- Wear-proof claws inside a plastic hand lever; they pull a drive tray into its bay. Datum: pivot axis x = y = 0, +x forward; mid-height z = 0; lever shut.
- Bay bar: rear face x −1.0, inner edge y −7.7 to −8.1, 2 to 2.5 thick. When the lever is open by 43°, the claws must lie inside y −7.5, with their backs against a housing wall at x −8.3.
- Lever: cheeks' inner faces z ±5.6; front wall's back at x 5.0.
- Housing nose between: z −4.8 to 4.7, radius 3.7.
- Pin: 3.0 in diameter down to z −5.0, 2.1 below. Its head seats at z 5.5.
- A torsion spring's leg presses forward at x 4.2, between y 0 and 6.4.
- Worst load in bending: 319 N on the bar's edge, 8.1 from the axis, shared by two claws.
- 500 cycles; 500,000 a year.

Two claws on one pin, joined by something for the spring to push on, make a folded U. It is stamped from 0.6 stainless 304 and tumbled, because its edges rub on the bar.

Each claw reaches 10.3 from the axis and takes 160 N. Its root is 4.75 wide, and the bar's edge is 2.1 beyond it: 160 × 2.1 / (0.6 × 4.75² / 6) is about 150 MPa, below the yield of soft 304.

The claws' backs slope by 43°, so they lie flat on the housing wall when open. Their tips are then 0.8 inside the limit.

Two toes on each leg bear edge-on against the lever's front wall, one on each side of the web. They take the turning load both ways, so the pin only holds the pivot. Reliefs separate toes and web at the bends.

The holes differ, 3.2 above and 2.2 below, so that the pin's shoulder can rest on the lower leg.

CAD program (CadQuery, mm):

```python
"""Claw insert. The pivot axis stands at PIVOT, x = 10.5 and y = -30.4, not at the origin; z = 0 is mid-height."""

from math import cos, radians, sin
import cadquery as cq

PLAY = 0.2
SNUG = 0.1
SHEET, BEND_R = 0.6, 0.6
OUTER_R = BEND_R + SHEET
CUTOUT_R = 0.4
FRONT_Y = 40
FRONT_X = 21
PIVOT, HUB_R, OPEN = (10.5, -30.4), 8.3, 43
FLANK_ANGLE, SHOULDER_ANGLE, CLAW_R = 180 + OPEN, 130, 0.5  # where the cheek's edges leave the hub
NOTCH_X, NOTCH_Y = 9.5, -36.4
SWEEP_FROM = (10.7, -2)
CHEEK_IN = 5.6
FACE_BACK = 15.5
INSERT_Z = (-CHEEK_IN, CHEEK_IN - SNUG)
WEB_X, WEB_Y, WEB_RELIEF = FACE_BACK - PLAY, (PIVOT[1], -24), 1
TOE_YS = [(-35.3, WEB_Y[0] - WEB_RELIEF), (WEB_Y[1] + WEB_RELIEF, -19.5)]
PIN_D = 3
WASHER_HOLE = 2.2

bend_x = WEB_X - OUTER_R
relief_x = bend_x - SHEET


def polar(angle, out, across=0):
    """A point so far out from the pivot at an angle, and so far across."""
    c, s = cos(radians(angle)), sin(radians(angle))
    return PIVOT[0] + out * c - across * s, PIVOT[1] + out * s + across * c


def tangent(angle, x):
    """Where the line that leaves the hub at an angle reaches x."""
    return polar(angle, HUB_R, (polar(angle, HUB_R)[0] - x) / sin(radians(angle)))


def cheek():
    """The lever's hub side, with the claw that locks in the bay's wall."""
    claw, shoulder = tangent(FLANK_ANGLE, NOTCH_X), tangent(SHOULDER_ANGLE, SWEEP_FROM[0])
    notch = (NOTCH_X, NOTCH_Y)
    corners = [cq.selectors.NearestToPointSelector((*p, SHEET / 2)) for p in (claw, shoulder, notch)]
    return (
        cq.Workplane("XY")
        .moveTo(*claw)
        .lineTo(*polar(FLANK_ANGLE, HUB_R))
        .threePointArc(polar((FLANK_ANGLE + SHOULDER_ANGLE) / 2, HUB_R), polar(SHOULDER_ANGLE, HUB_R))
        .lineTo(*shoulder)
        .lineTo(*SWEEP_FROM)
        .lineTo(FRONT_X, SWEEP_FROM[1])
        .lineTo(FRONT_X, NOTCH_Y)
        .lineTo(*notch)
        .close()
        .extrude(SHEET)
        .edges(corners[0] + corners[1] + corners[2])
        .fillet(CLAW_R)
    )


def claw_plate(hole):
    """One leg of the insert, as far as its bend: the cheek's claw and hub."""
    # Two toes bear edge-on against the lever's wall, one each way round
    (toe0, toe1), (toe2, toe3) = TOE_YS
    outline = [
        (0, -2 * FRONT_Y),
        (bend_x, -2 * FRONT_Y),
        (bend_x, toe0),
        (FACE_BACK, toe0),
        (FACE_BACK, toe1),
        (relief_x, toe1),
        (relief_x, WEB_Y[0]),
        (bend_x, WEB_Y[0]),
        (bend_x, WEB_Y[1]),
        (relief_x, WEB_Y[1]),
        (relief_x, toe2),
        (FACE_BACK, toe2),
        (FACE_BACK, toe3),
        (0, toe3),
    ]
    return (
        cq.Workplane("XY")
        .polyline(outline)
        .close()
        .extrude(SHEET)
        .edges("|Z")
        .filter(lambda e: min(abs(e.Center().x - x) for x in (relief_x, FACE_BACK)) < 0.01)
        .fillet(CUTOUT_R)
        .intersect(cheek())
        .cut(cq.Workplane("XY", origin=(*PIVOT, 0)).circle(hole / 2).extrude(SHEET))
    )


low, high = INSERT_Z


def web_block(inset, radius):
    """A block as wide as the web, rounded at the bends and set in from the sheet's outside."""
    return (
        cq.Workplane("XY", origin=(relief_x, WEB_Y[0], low + inset))
        .box(WEB_X - inset - relief_x, WEB_Y[1] - WEB_Y[0], high - low - 2 * inset, centered=False)
        .edges("|Y and >X")
        .fillet(radius)
    )


insert = web_block(0, OUTER_R).cut(web_block(SHEET, BEND_R))
for z, hole in ((high - SHEET, PIN_D + 2 * SNUG), (low, WASHER_HOLE)):
    insert = insert.union(claw_plate(hole).translate((0, 0, z)))

result = insert
```
